The thumb throws off a pipette's used tip with this piece, pushing a sleeve below. Heights are from the handle's lower rim, distances from the plunger axis.

- Handle: a channel, open at the top, 11.6 to 17.6 mm out and 16 mm wide, down to a ledge at 77 mm. Below it the way is 11.9 to 16.4 mm out and 12 mm wide. The housing's top is at 95 mm, the handle's at 111 mm. The handle has ten sides; above the housing, the two facets beside the channel lie 11.9 mm out.
- Return spring: 3 mm across, 40 mm free, 0.16 N/mm, standing at 77 mm, 13.25 mm out, on a tongue of 3.75 mm radius centred 11 mm out.
- Guide nose on the frame: 3.8 mm radius, same centre, 9.5 to 19 mm up.
- Sleeve: top at 8 mm, with a 6.4 mm notch, open at the back from 12.7 mm out and undercut below 2.5 mm. It must be pulled back up, and come off by hand.

Travel 7 mm; 25 N at the tip, 50 N in misuse. 50,000 a year.

The spring, its tongue and the guide nose all stand inside the pusher's path, so the rod is an open channel wrapped round them, hollowed to a 4 mm radius. That shape also lets a mould open sideways, with no long core. Acetal slides well in the handle.

The upper part is wider than the rod. Its shoulders stand at 84 mm and land on the ledge after 7 mm, on a rim about 1 mm wide, so misuse loads stop in the handle.

The thumb pad's underside is at 107 mm, 12 mm above the housing, which leaves room for the travel. The pad reaches 24.5 mm out. It also compresses the spring to 30 mm, for 1.6 N at rest and 2.7 N when pressed. Two ribs keep the spring upright.

At the foot, shoulders push on the sleeve's top. Two prongs enter its notch, and their 0.8 mm barbs are raked by 12°, so a pull draws them further in. At rest the prongs are hidden in the handle. Pressing the pad brings their ends 6.8 mm below the rim, and pinching them there frees the sleeve.

The model, in FreeCAD:

```python
"""Ejector pusher."""

import math
import FreeCAD as App
import Part
from FreeCAD import Vector

FACETS = 10
FACET = 360 / FACETS
EJECT = 7
BACK_APOTHEM = 11.9
HOUSING = (11.75, 14.5, 19)
BACK_ANGLE = 44
MOUTH_Z = 11
LEDGE_Z = 77
WALL = 1.5
PLAY = 0.2
CARRIER_Z = MOUTH_Z - WALL
COLLAR_Z = CARRIER_Z - WALL
PAD_X, PAD_Y = (8, 24.5), (11.3, 7.5)  # at its ears, and at its end
PAD_Z, PAD_T, PAD_CORNER, PAD_EDGE, PAD_BLEND, PUSHER_INSET, WING_X = 107, 3.9, 5.5, 1.1, 2, 1.6, 9.2
ROD_INSET = 2.8
ROD_X = 11.8
HOLLOW_X = 11
HOLLOW_R = 4
PUSHER_R = 11.85
PRONG_X = 13.3
PRONG_Y = 3
PRONG_T = 2.2
PRONG_Z = 16
LATCH_Z = 2.5
BARB, RAKE = 0.8, math.tan(math.radians(12))  # a pull draws the raked barbs further in
EJECTOR_SPRING = (0.3, 3, 22, 40, PAD_Z - LEDGE_Z)  # 1.6 to 2.7 N


def polar(r, angle):
    return r * math.cos(math.radians(angle)), r * math.sin(math.radians(angle))


def prism(points, direction):
    return Part.Face(Part.makePolygon(points + points[:1])).extrude(direction)


def both_sides(shape):
    return shape.fuse(shape.mirror(Vector(0, 0, 0), Vector(0, 1, 0)))


def drop(z, height, front_x, r, corner_x, back_x, inset=0):
    """Flat in front, two flats parallel to the handle's side facets, and from their corners a blunt, rounded back."""
    (c, s), (back_c, back_s) = polar(1, 2 * FACET), polar(1, BACK_ANGLE)
    slant = corner_x * back_c + (r - corner_x * c) / s * back_s - inset
    r, back_x = r - inset, back_x - inset
    corner_x = (slant * s - r * back_s) / (back_c * s - c * back_s)
    centre = (back_x - slant) / (1 - back_c)
    front_y, corner_y = (r - front_x * c) / s, (r - corner_x * c) / s
    round_x, round_y = centre + (back_x - centre) * back_c, (back_x - centre) * back_s
    flats = Part.makePolygon([
        Vector(round_x, -round_y, z),
        Vector(corner_x, -corner_y, z),
        Vector(front_x, -front_y, z),
        Vector(front_x, front_y, z),
        Vector(corner_x, corner_y, z),
        Vector(round_x, round_y, z),
    ])
    back = Part.Arc(Vector(round_x, round_y, z), Vector(back_x, 0, z), Vector(round_x, -round_y, z)).toShape()
    return Part.Face(Part.Wire(flats.Edges + [back])).extrude(Vector(0, 0, height))


def back_facets(z, height, apothem, back_x):
    """The wedge between the two facets that look toward the ejector, cut off at back_x."""
    c, s = polar(1, FACET)
    y, back_y = apothem / s, (apothem - back_x * c) / s
    points = [(0, -y), (back_x, -back_y), (back_x, back_y), (0, y)]
    return prism([Vector(px, py, z) for px, py in points], Vector(0, 0, height))


def pusher_hollow():
    """The pusher's inner side: it clears the handle's back and the sleeve's collar, and a groove holds the spring."""
    rib, stop = EJECTOR_SPRING[1] / 2 + 0.15, LEDGE_Z + EJECT
    # two ribs with lead-ins guide the spring
    points = [(rib + 0.5, stop), (rib + 1, stop), (rib + 1, PAD_Z), (rib, PAD_Z), (rib, stop + 2)]
    ribs = both_sides(prism([Vector(0, y, z) for y, z in points], Vector(PAD_X[1], 0, 0)))
    groove = Part.makeCylinder(HOLLOW_R, PAD_Z + 1, Vector(HOLLOW_X, 0, -1)).cut(ribs)
    handle = Part.makeCylinder(PUSHER_R, PAD_Z + 1, Vector(0, 0, -1))
    collar = Part.makeBox(2 * PRONG_X, 2 * PAD_Y[0], COLLAR_Z + PLAY + 1, Vector(-PRONG_X, -PAD_Y[0], -1))
    facets = back_facets(PAD_Z, PAD_T + 1, BACK_APOTHEM + 0.15, PUSHER_R + 0.1)
    return groove.fuse(handle).fuse(collar).fuse(facets).removeSplitter()


stop, (ear, end) = LEDGE_Z + EJECT, PAD_X

# Thumb pad, with ears round the handle
points = [(0, PAD_Z - 0.1), (end + 1, PAD_Z + 1), (end + 1, PAD_Z + PAD_T - 0.25), (0, PAD_Z + PAD_T)]
pad_slopes = prism([Vector(x, -PAD_Y[0], z) for x, z in points], Vector(0, 2 * PAD_Y[0], 0))

points = [(ear, -PAD_Y[0]), (end, -PAD_Y[1]), (end, PAD_Y[1]), (ear, PAD_Y[0])]
pusher = prism([Vector(x, y, PAD_Z) for x, y in points], Vector(0, 0, PAD_T))
corners = [e for e in pusher.Edges if e.BoundBox.ZLength > 1 and e.CenterOfMass.x > end - 0.1]
pusher = pusher.makeFillet(PAD_CORNER, corners).common(pad_slopes)
# upper and lower rims, except along the ears' front
rims = [e for e in pusher.Edges if e.BoundBox.ZLength < 1 and e.CenterOfMass.x > ear + 0.1]
pusher = pusher.makeFillet(PAD_EDGE, rims)

pusher = pusher.fuse(drop(stop, PAD_Z + 2 - stop, WING_X, *HOUSING, PUSHER_INSET)).removeSplitter()
blend_box = App.BoundBox(WING_X + 0.1, -8, PAD_Z, HOUSING[2], 8, PAD_Z + 1)
pusher = pusher.makeFillet(PAD_BLEND, [e for e in pusher.Edges if blend_box.isInside(e.CenterOfMass)])

# Rod and forked foot
pusher = pusher.fuse(drop(PLAY, stop - PLAY, ROD_X, *HOUSING, ROD_INSET))
barb = [(PRONG_Y, LATCH_Z), (PRONG_Y + BARB, LATCH_Z + BARB * RAKE), (PRONG_Y + BARB, LATCH_Z - 0.4), (PRONG_Y - 0.4, PLAY)]
points = [
    (0, 0), (8, 0), (8, COLLAR_Z + PLAY), (PRONG_Y, COLLAR_Z + PLAY), *barb,
    (PRONG_Y - PRONG_T, PLAY), (PRONG_Y - PRONG_T, PRONG_Z), (0, PRONG_Z + 1),
]
fork = both_sides(prism([Vector(0, y, z) for y, z in points], Vector(end, 0, 0))).removeSplitter()
pusher = pusher.cut(fork).cut(pusher_hollow()).removeSplitter()

result = pusher
Part.show(result)
```
